- Job: carry the batteries and electronics in the nose of a delivery drone.
- Datum: centreline, with distances aft from the nose.
- Supports: three cross frames with level edges, at 260, 426 and 580 mm. The last is 4 mm thick and shares its edge with another floor. Clear widths there are about 175, 230 and 240 mm.
- Two batteries, each 65 × 175 mm and 1.4 kg, lie side by side from 316 to 491. Straps 20 mm wide hold them at 350 and 450.
- Equipment up to 36 mm wide stands on each side, out to 109 mm from the centreline, from 448 to 552.
- Other equipment begins at 196.
- Cables must pass below at 302 and at 565, in rows up to 93 mm wide.
- A sensor in the belly, 33 mm to port at 385, must lift out upward. It measures 30 × 22 mm.
- Landing: 3 g. Damp air. Sixty a year.

This is a flat sheet with holes, so I laser-cut it from 3 mm plywood and varnish it. It runs from 196 to 582 mm, where it covers half of the last frame and leaves the other half for the next floor. Its sides widen from 58 to 110 mm off the centreline, which follows the narrowing nose and still carries the outer equipment.

Slots of 3 × 22 mm lie at the batteries' outer edges, so the straps pull straight down. Two openings of 100 × 16 mm let the cables through. A Ø44 hole clears the sensor, and a matching one lies to starboard.

The narrowest section is at the front cable opening, with about 75 mm of wood left at 302. The part of the batteries on that span weighs 52 N at 3 g. Even as a point load at mid-span it gives 52 × 166 / 4 = 2.2 N m. If all of that reached the opening it would be 19 MPa. Three-ply birch of this thickness bears about 60 MPa along its face grain but only about 10 MPa across it, so I cut the floor from birch with the face grain running fore and aft.

CAD program (CadQuery, mm):

```python
"""Front floor."""

import cadquery as cq

SIDES = (1, -1)  # port, starboard
RANGEFINDER_AT = (33, 385)
PLY = 3
FRAME_PLY = 4
FRAME_Y = (260, 426, 580, 860, 1000)  # front faces
FLOOR_HALF = 100
FLOOR_START = 196
PACK = (65, 175, 58)
STRAP = (20, 1.2)
PACK_STRAP_Y = (350, 450)
POWER_BOARD_Y = 541
MOTOR_PAD_Y = 24
SIGNAL_SLOT_Y = 302


def both(x, z):
    return [(s * x, z) for s in SIDES]


def across(points):
    """The same points on the other side, in the order that carries on round."""
    return [(-p[0], *p[1:]) for p in points[::-1]]


def strap_slots(half, ys):
    return [(s * (half + STRAP[1] / 2), y) for s in SIDES for y in ys]


STRAP_SLOT = (3, STRAP[0] + 2)
PACK_HALF = PACK[0] + 1

side = [(58, FLOOR_START), (80, FRAME_Y[0]), (FLOOR_HALF + 10, 420), (FLOOR_HALF + 10, FRAME_Y[2] + FRAME_PLY / 2)]
floor = (
    cq.Workplane("XY")
    .polyline(side + across(side))
    .close()
    .pushPoints(strap_slots(PACK_HALF, PACK_STRAP_Y))
    .rect(*STRAP_SLOT)
    .pushPoints(both(*RANGEFINDER_AT))
    .circle(22)  # to lift the rangefinder out
    .extrude(PLY)
)

slots = (
    cq.Workplane("XY")
    .pushPoints([(0, SIGNAL_SLOT_Y), (0, POWER_BOARD_Y + MOTOR_PAD_Y)])
    .rect(100, 16)
    .extrude(PLY)
    .edges("|Z")
    .fillet(5)
)

result = floor.cut(slots)
```
